A press's arm slides up and down on a ball-rail block, and this part joins the two. Datum is the middle of the outer face of the vertical plate that it seats on, 31 mm high and 27 mm wide, with x outward, y to the rear and z up. M3 screws pass through that 5.5 mm plate into the block's threads, 3.5 mm deep, at y = ±10, z = ±7.5. Across the plate runs a groove 7 mm wide and 1.7 mm deep with 45 degree flanks, open at the rear and ending at y = -11.2. The arm is 20 x 20 mm slotted profile pointing forward, its axis at x = 15.5, z = 28 and its rear end at y = 7. A soldering iron on the arm pushes up with 30 N at y = -120. The joint must not slip or rock; 25 are made a year.

The load twists the seat with 30 N × 0.12 m = 3.6 N m. Seats 6.7 mm thick take M3 x 16 screws with 9 mm washers, which spread about 540 N a screw at 10 MPa. Friction then holds 4 × 540 × 0.2 × 12.5 mm = 5.4 N m. A tongue in the plate's groove and holes drilled to 3.1 mm are the reserve.

The arm sits 35 mm deep in a 31 mm square sleeve and stops on its floor. Two M5 screws from above, 20 mm apart, pull it against the 5.5 mm roof. The iron's push at the mouth goes the same way, so the play stays underneath. A window in the floor saves plastic.

The sleeve's underside is at z = 12.5, just above the upper washers, so all four screws can be reached from outside. A 12 mm gusset between them props the sleeve.

It is printed in ABS on its back. Socket and seat face stand upright, and only the gusset needs support.

The model, in FreeCAD:

```python
"""Arm bracket. Its face on the carriage plate at x = 0, the block's middle at the origin."""

import FreeCAD as App
import Part
from FreeCAD import Vector

PROFILE = 20
PROFILE_R = 1.5
SOCKET_PLAY = 0.4  # in height all of it opposite the screws, so that each screw clamps through solid wall; sideways half on each side
SOCKET = PROFILE + SOCKET_PLAY
LEAD_IN = 0.6
M3_FITTED = 3.1  # drilled after printing
M5_HOLE = 5.5
BLOCK_PITCH = (15, 20)  # along the rail, across it
CARRIAGE_L = 31
CARRIAGE_T = 5.5
TONGUE = (7, 1.5)  # width at the root, height; its 45 degree flanks seat without play
TONGUE_FRONT = -11
CLAMP_GRIP = 3  # in the block
CLAMP_SCREW_L = 16
CLAMP_WASHER = (3.2, 9, 0.8)  # ISO 7093
SEAT_T = CLAMP_SCREW_L - CLAMP_GRIP - CARRIAGE_T - CLAMP_WASHER[2]
SLEEVE = 31
SLEEVE_BACK = 14.5
SLEEVE_FRONT = -28
ARM_UP = 28
ARM_BACK = 7  # the socket's floor
FLOOR_WINDOW = 17  # saves plastic and weight
CHEEK_T = 5
GUSSET_W = 12
SEAT_W = 10
BRACKET_SCREWS = (2, -18)


def tongue_outline(height):
    """The corners of the tongue, or of its groove: out of the face, along the rail."""
    root = TONGUE[0] / 2
    return [(0, -root), (height, height - root), (height, root - height), (0, root)]


def prism(points, direction):
    """The polygon through the points, extruded."""
    return Part.Face(Part.makePolygon(points + points[:1])).extrude(direction)


low, under = -CARRIAGE_L / 2, ARM_UP - SLEEVE / 2
sleeve = Part.makeBox(SLEEVE, SLEEVE_BACK - SLEEVE_FRONT, SLEEVE, Vector(0, SLEEVE_FRONT, under))
# cheek on the carriage plate, and the gusset under the sleeve
cheek = prism(
    [
        Vector(0, -SLEEVE_BACK, low),
        Vector(0, SLEEVE_BACK, low),
        Vector(0, SLEEVE_BACK, under),
        Vector(0, SLEEVE_FRONT, under),
    ],
    Vector(CHEEK_T, 0, 0),
)
gusset = prism(
    [
        Vector(CHEEK_T, -GUSSET_W / 2, low),
        Vector(SLEEVE, -GUSSET_W / 2, under),
        Vector(CHEEK_T, -GUSSET_W / 2, under),
    ],
    Vector(0, GUSSET_W, 0),
)
# tongue that keys it to the carriage plate
tongue = prism(
    [Vector(-out, SLEEVE_BACK, along) for out, along in tongue_outline(TONGUE[1])],
    Vector(0, TONGUE_FRONT - SLEEVE_BACK, 0),
)
# seats for four M3 x 16 and their wide washers on the MGN12C pattern
seats, clamp_holes = [], []
for z in (-BLOCK_PITCH[0] / 2, BLOCK_PITCH[0] / 2):
    seats.append(Part.makeBox(SEAT_T, 2 * SLEEVE_BACK, SEAT_W, Vector(0, -SLEEVE_BACK, z - SEAT_W / 2)))
    for y in (-BLOCK_PITCH[1] / 2, BLOCK_PITCH[1] / 2):
        clamp_holes.append(Part.makeCylinder(M3_FITTED / 2, SEAT_T, Vector(0, y, z), Vector(1, 0, 0)))
        clamp_holes.append(
            Part.makeCylinder((CLAMP_WASHER[1] + LEAD_IN) / 2, SLEEVE, Vector(SEAT_T, y, z), Vector(1, 0, 0))
        )
bracket = sleeve.multiFuse([cheek, gusset, tongue] + seats).removeSplitter()
for hole in clamp_holes:
    bracket = bracket.cut(hole)

# socket for 20 x 20 profile; the arm stops on its floor
socket_middle = Vector(SLEEVE / 2, SLEEVE_FRONT, ARM_UP - SOCKET_PLAY / 2)
socket = Part.makeBox(
    SOCKET, ARM_BACK - SLEEVE_FRONT, SOCKET, socket_middle - Vector(SOCKET / 2, 0, SOCKET / 2)
)
bracket = bracket.cut(socket).removeSplitter()
mouth = [e for e in bracket.Edges if e.CenterOfMass.distanceToPoint(socket_middle) < SOCKET / 2 + 0.1
         and abs(e.CenterOfMass.y - SLEEVE_FRONT) < 0.01]
bracket = bracket.makeChamfer(LEAD_IN, mouth)

for y in BRACKET_SCREWS:
    bracket = bracket.cut(Part.makeCylinder(M5_HOLE / 2, SLEEVE / 2, Vector(SLEEVE / 2, y, ARM_UP)))

window = Part.makeBox(
    FLOOR_WINDOW,
    SLEEVE_BACK - ARM_BACK,
    FLOOR_WINDOW,
    Vector((SLEEVE - FLOOR_WINDOW) / 2, ARM_BACK, ARM_UP - FLOOR_WINDOW / 2),
)
corners = [e for e in window.Edges if abs(e.Vertexes[0].Y - e.Vertexes[1].Y) > 0.01]
bracket = bracket.cut(window.makeFillet(PROFILE_R, corners))

result = bracket.removeSplitter()
Part.show(result)
```
